At the tip of each track arm on a robot runs a free wheel on two ball bearings 20 x 32 x 7, and something must keep them in the hub. The hub is 48 mm across. Its bearings end flush with its outer face, where there are three M3 threads on a 40 mm circle. A spacer 23.5 mm across, which doesn't turn with the wheel, stands on the inner ring and reaches to the arm, 7 mm from the hub's face. When the robot slides sideways, the wheel may see half its laden weight, about 330 N, along the axle. Mud and water are normal. Plan for 120 a year.

A flat ring does this, cut by laser from 2 mm 5052-H32 and tumbled. This alloy stands mud and water without a coating.

The bore is 28 mm. It covers the bearing's outer ring by 2 mm all round, and leaves 2.25 mm to the spacer, which stands still while the cap turns. The outside matches the hub's 48 mm, so no edge stands out to catch stones.

Three 3.4 mm holes take M3 button screws. Even if the whole 330 N came onto the cap, each screw would carry 110 N. Cap and screw heads together are under 4 mm high, so they turn freely in the 7 mm beside the arm.

CAD program (build123d, mm):

```python
"""Apex wheel cap. z runs outward along the wheel's axis from the robot's middle plane; the hub's outer face is at z = 217."""

import math
from build123d import *

DOWN = (0, 0, -1)
HANG = (Align.CENTER, Align.CENTER, Align.MAX)
CLEAR = {2.5: 2.9, 3: 3.4, 4: 4.5, 5: 5.5, 6: 6.6}  # clearance holes, ISO 273


def circle_of(diameter, count, start=0.0):
    """Places on a bolt circle."""
    return [(diameter / 2 * math.cos(math.radians(start + 360 * k / count)), diameter / 2 * math.sin(math.radians(start + 360 * k / count))) for k in range(count)]


def at_z(z, spots):
    return [(x, y, z) for x, y in spots]


HUB_END = 217
CAP_T = 2
CAP_HOLES = circle_of(40, 3, 30)
HUB_D = 48


def outline(plane, *corners):
    """A polygon on the plane; a third number rounds its corner."""
    turning = sum(a[0] * b[1] - a[1] * b[0] for a, b in zip(corners, corners[1:] + corners[:1]))
    with BuildSketch(plane) as shape:
        Polygon(*[corner[:2] for corner in corners[:: 1 if turning > 0 else -1]], align=None)
        for corner in corners:
            if len(corner) > 2:
                fillet(shape.vertices().sort_by_distance(corner[:2])[0], corner[2])
    return shape.sketch


def section(*corners):
    """Half the section of a round piece, as (radius, z); a third number chamfers its corner."""
    points = []
    for k, corner in enumerate(corners):
        here = Vector(corner[:2])
        ends = (corners[k - 1], corners[(k + 1) % len(corners)])
        points += [here + (Vector(end[:2]) - here).normalized() * corner[2] for end in ends] if len(corner) > 2 else [here]
    return outline(Plane.XZ, *[(point.X, point.Y) for point in points])


def ring(bore, outside, start, end, edge=0.0):
    """The section of a plain ring, or of a disc without a bore."""
    rim, mouth = ((edge,) if edge else ()), ((edge,) if edge and bore else ())
    return section((bore / 2, start, *mouth), (outside / 2, start, *rim), (outside / 2, end, *rim), (bore / 2, end, *mouth))


def facing(points, way):
    return [Location(Plane(point, z_dir=way)) for point in points]


def drill(points, way, d, depth):
    """Holes into a face that looks this way."""
    with Locations(*facing(points, way)):
        Cylinder(d / 2, depth, align=HANG, mode=Mode.SUBTRACT)


outside = HUB_D

with BuildPart() as cap:
    revolve(ring(28, outside, HUB_END, HUB_END + CAP_T))
    drill(at_z(HUB_END, CAP_HOLES), DOWN, CLEAR[3], CAP_T)

result = cap.part
```
